Behind the roller of a vacuum robot, air can leak in and dirt can slip out under the roller's guard. Close most of that gap without scraping the floor.

Measured rearward from the roller's axis, the guard's rear bar runs from 14 to 28 mm. Its flat underside is 2.5 mm above a hard floor. Two skids set that height; the room between them is 164 mm, and the roller's opening in the guard is 160 mm long. From 24 mm rearward the bar has small windows for its latches, which must stay free.

On rugs the skids sink in, so the piece rubs on pile and now and then on grit or a door strip. It must give way and spring back. The underside is ABS, clean and smooth. Volume: 100,000 a year, used indoors.

A plain strip of EPDM rubber does this. It is 2 mm thick, so under a guard at 2.5 mm it leaves 0.5 mm to a hard floor. It cuts the leak to a fifth of its height but doesn't drag. On pile it touches, and rubber bears that.

The strip is 156 mm long, which covers nearly all of the roller's opening and leaves 3 to 5 mm to each skid. At 5 mm wide it fits between the opening's edge and the latch windows with room for careless placing. It also gives 156 x 5 = 780 mm² for adhesive.

The shape is flat and of one thickness, so it is cut from sheet on a steel-rule die, with adhesive already on the back. Corners of 1 mm radius give peeling no sharp point to start from. A moulded lip with a profile would need a mould and do no more here.

The model, in FreeCAD:

```python
"""Guard lip, about its own middle, which lies 18 mm behind the roller's axis. z points up: the face at z = 2 is glued to the guard."""

import FreeCAD as App
import Part
from FreeCAD import Vector

GUARD_LIP = (156.0, 5.0, 1.0)


def pad(w, h, r, z0, z1):
    """A block about the z axis from z0 to z1, its upright edges rounded to r."""
    block = Part.makeBox(w, h, z1 - z0, Vector(-w / 2, -h / 2, z0))
    upright = [e for e in block.Edges if e.BoundBox.ZLength > (z1 - z0) / 2]
    return block.makeFillet(r, upright)


result = pad(*GUARD_LIP, 0, 2)
Part.show(result)
```
